The backing line of a diffusion pump has a small condenser drum that catches the last oil vapour. Design the closure for its ends; both ends take the same part.

The drum is a tube 42.4 mm outside, 39.2 mm inside and 73 mm long, cut square. Inside, a flat plate across the full bore forces the gas to the ends, where it turns round the plate's edge and comes back. That edge lies 11.5 mm in from the cut end of the tube. The gas comes and goes through a 10 mm bore, and the turn must not be tighter than that.

The drum is under vacuum with 1 bar outside. Water tube wound round it keeps it cool, and is brazed on later in a vacuum furnace. With two in each pump, we need 800 a year.

A flat disc is enough at this size. Taken as a clamped plate 2 mm thick over the 39.2 mm bore, it sees 0.75 × 0.1 × (19.6 / 2)² = 7 MPa under 1 bar, so a dished end would gain nothing.

The disc matches the drum's 42.4 mm outside, and its outer corner is rounded to 1.5 mm. On the inner side a 38.95 mm spigot centres it, with 0.125 mm a side for the raw tube, while it is welded round the edge.

The spigot is only 1.5 mm long. That leaves 10 mm to the plate's edge, so the gas turns through about 10 × 39 = 390 mm², against 79 mm² in the 10 mm bore.

It is turned from 304L, which is low in carbon and so stands the weld and the slow cooling after brazing.

CAD program (build123d, mm):

```python
"""Drum end."""

from build123d import *

WELD_PLAY = 0.25  # across welded fits in raw tube, sheet and drilled holes
DRUM_D = 42.4
DRUM_WALL = 1.6
END_T, END_SPIGOT, END_ROUND = 2, 1.5, 1.5
UP = (Align.CENTER, Align.CENTER, Align.MIN)
DOWN = (Align.CENTER, Align.CENTER, Align.MAX)

with BuildPart() as part:
    Cylinder(DRUM_D / 2, END_T, align=UP)
    fillet(part.edges().sort_by(Axis.Z)[-1], END_ROUND)
    Cylinder((DRUM_D - WELD_PLAY) / 2 - DRUM_WALL, END_SPIGOT, align=DOWN)

result = part.part
```
